Please design the pin that carries one wheel of a sliding carriage inside a vacuum valve. Four go into each machine, so we need 80 a year.

Measure outward from the carriage's side face. The pin sits in a reamed 8.00 mm hole that goes right through the carriage's cheek, 5.85 mm thick, of hardened stainless steel. A gate moves close behind the cheek, so nothing may stand out there. The wheel is a ball bearing of 17 mm bore, 26 outside and 5 wide. Its outer ring rolls on the valve's slot and must touch neither cheek nor pin. The slot's side wall is 10 mm out from the face.

When the valve seats, one wheel takes up to 345 N across the pin. It works dry, at up to 150 °C, and the bearing must stay on without a loose clip or screw that could drop toward a wafer.

With no clips allowed, the pin itself has to trap the bearing. It has a 19 mm head at its outer end, and the bearing goes on from the other end, over the thinner shank. Once the shank is pressed home, the bearing can't leave. The head covers only 1 mm of the inner ring and stays 3.5 mm inside the wheel's rim.

The seat is 17.01 mm for a light press fit. It is 0.5 mm longer than the bearing, so a bearing pressed up to the head stands clear of the cheek. The shank is 8.02 mm, pressed into 8.00, and 5.5 mm long, so it ends 0.35 mm inside the cheek. The through hole leaves no pocket of trapped air behind it.

The load acts 3 mm out from the cheek: 345 × 3 / 51 mm³ = 20 MPa in the shank. That is little, so 316L will do for the load, and it suits the vacuum. The press fit asks more of it, and sets the shank's size. With about 4 mm of steel round the hole, 0.04 mm of interference would squeeze the shank with 195 000 × 0.04 / (2 × 8) × (1 − 8² / 16²) = 366 MPa, and annealed 316L yields at about 200 MPa. The shank would yield and could gall in the hole before it is home. So I make it 8.02 mm: that halves the squeeze to 183 MPa, which holds the new pin with about 3 kN. Heat takes some of that away. At 150 °C the 316L outgrows the hardened steel by 8 × 130 × 0.000005 = 0.005 mm and yields at about 150 MPa, which is 0.016 mm of interference, so the first heating squeezes the shank a little smaller. Cold again, 0.016 − 0.005 = 0.011 mm is left: 100 MPa, or just over 1.5 kN. That is enough, as the load acts across the pin and not along it. I turn shank and seat in one holding, which keeps the wheel true to its hole. The head ends 6.5 mm out, 3.5 mm short of the slot's wall.

The model, in CadQuery:

```python
"""Gate axle."""

import cadquery as cq

LEAD_IN = 0.5
GATE_W = 81
GATE_WHEEL_BORE = 17
GATE_BEARING_W = 5
AXLE_D = 8
AXLE_SHOULDER = 0.5
AXLE_HEAD = (19, 1)
CARRIAGE_W = 93


def make_gate_axle():
    shank, seat, (head, head_t) = (AXLE_D + 0.02) / 2, GATE_WHEEL_BORE / 2 + 0.005, AXLE_HEAD
    end, top = (GATE_W - CARRIAGE_W) / 2 + 0.5, AXLE_SHOULDER + GATE_BEARING_W
    profile = [
        (0, end),
        (shank - LEAD_IN, end),
        (shank, end + LEAD_IN),
        (shank, 0),
        (seat - LEAD_IN, 0),
        (seat, LEAD_IN),
        (seat, top),
        (head / 2, top),
        (head / 2, top + head_t),
        (0, top + head_t),
    ]
    return cq.Workplane("XZ").polyline(profile).close().revolve(360, (0, 0, 0), (0, 1, 0))


result = make_gate_axle()
```
